- The end of a swinging arm that carries an upright vacuum chamber, 3.4 m long. The chamber must come off for transport and hang plumb when refitted.
- Datum: the lower end of the arm's web, an upright plate 20 mm thick and 1,305 mm high at its end. A flange 20 mm thick runs along its top, to one side.
- Chamber: has a flat saddle, 260 mm wide and 1,315 mm high, centred on the web. It can be tapped to suit, up to 34 mm deep.
- Load: 3.6 t when the furnace's lid hangs on the chamber too, 378 mm beyond the saddle's joint face.
- The arm lifts slowly and swings at 3° a second.
- Indoors.
- 30 a year, one on each furnace.

The joint must carry 3.6 t at a distance, and set the chamber upright. The load's moment is 35.3 kN × 0.378 m = 13.3 kN m.

The plate matches the saddle, 260 by 1,315 mm, because height makes the screws' work easy. Six M16 screws stand in three rows 570 mm apart. Taken between the outer rows alone, the moment gives 13.3 / 1.14 / 2 = 5.8 kN a screw. They sit 95 mm to each side of the web, where a key reaches them.

That offset bends the plate: 5.8 kN × 85 mm = 0.5 kN m at the web. Spread over 170 mm of a plate 25 mm thick, it makes 28 MPa.

It is plasma-cut from S355 and welded to the arm. Only then is it faced and drilled, since welding pulls it out of true. An error of 1 mm over its height would lean the chamber by 2.6 mm.

The face sets the chamber upright only toward and away from the arm. Sideways, the screws have 1.5 mm of play in their 17.5 mm holes, and the chamber can lean by over 4 mm: 1.5 / 1,140 × 3,400. So at each refitting it is set plumb sideways with a level, while the crane still holds it, before the screws are tightened.

The model, in OpenSCAD:

```openscad
// Pull arm end plate.

$fn = 96;

CLEAR_16 = 17.5;  // ISO 273, medium

function row(n, pitch, middle = 0) =
    [for (k = [0 : n - 1]) middle + (k - (n - 1) / 2) * pitch];

ARM_TOP = 11045;
ARM_END_Z = 9750;
SADDLE_HOLES = [for (y = row(2, 190), z = row(3, 570, (ARM_TOP - ARM_END_Z) / 2)) [y, z]];

thickness = 25;
width = 260;
height = ARM_TOP + 20 - ARM_END_Z;
eps = 0.1;

module holes(d, lo, hi, places) {
    for (place = places)
        translate([lo - eps, place[0], place[1]])
            rotate([0, 90, 0])
                cylinder(d = d, h = hi - lo + 2 * eps);
}

difference() {
    translate([0, -width / 2, 0])
        cube([thickness, width, height]);
    holes(CLEAR_16, 0, thickness, SADDLE_HOLES);
}
```
